- Holds a safety scanner's mounting plate at each rear corner of a driverless truck.
- Datum: the rear edge of a bumper bracket, a 6.35 mm upright plate lying flat against the truck's flank. Its edge is free from 127 to 232 mm above the floor.
- The mounting plate is horizontal, its underside 256 mm above the floor. It begins 148 mm behind the datum.
- The scanner hangs under that plate. Its body, 96 mm square and 62 mm high, begins 200 mm behind the datum and crosses the bracket's plane.
- Scanner and plate weigh 1.4 kg, centred about 240 mm behind the datum. Allow for shocks of 5 g in any direction.
- The scanner must keep its aim.
- 600 a year; splashes from floor cleaning.

The bracket and the mounting plate are both welded steel, so the shortest link is a flat bar in the bracket's own plane. It is sawn from 6.35 × 57.15 mm S355 and needs no holes.

It is 193 mm long. That puts 45 mm of it under the mounting plate for the weld and stops it 7 mm short of the scanner's body.

Its top edge lies at 256 mm to meet the plate, and its lower edge at 199 mm, so it laps 33 mm of the bracket's edge. That joint is the weakest place. A 5 g shock on 1.4 kg gives 69 N, and at 240 mm 16.5 Nm. The arm's own 0.55 kg adds 27 N at 97 mm, or 2.6 Nm, which makes 19.1 Nm. Sideways, across the thin direction, the joint has 33 × 6.35² / 6 = 223 mm³ and sees 86 MPa; up and down it sees 16 MPa. This counts on the full thickness, so the butt weld must go right through. Its inner side is ground flush, because the joint lies against the flank.

The model, in CadQuery:

```python
"""Scanner arm, placed lengthwise and in height as on the truck.

x runs rearward, with the bracket's rear edge at x = 1290; y runs through the thickness; z is the height above the floor.
"""

import cadquery as cq

T6 = 6.35
BRACKET_X = (445, 990, 1255)
BRACKET_WIDTH = 70
SCANNER_X = 1538
SCANNER_TOP = 256


def make_scanner_arm():
    start = BRACKET_X[2] + BRACKET_WIDTH / 2
    return (
        cq.Workplane("XY", origin=(start, 0, SCANNER_TOP - 57.15))
        .box(SCANNER_X - 55 - start, T6, 57.15, centered=False)
    )


result = make_scanner_arm()
```
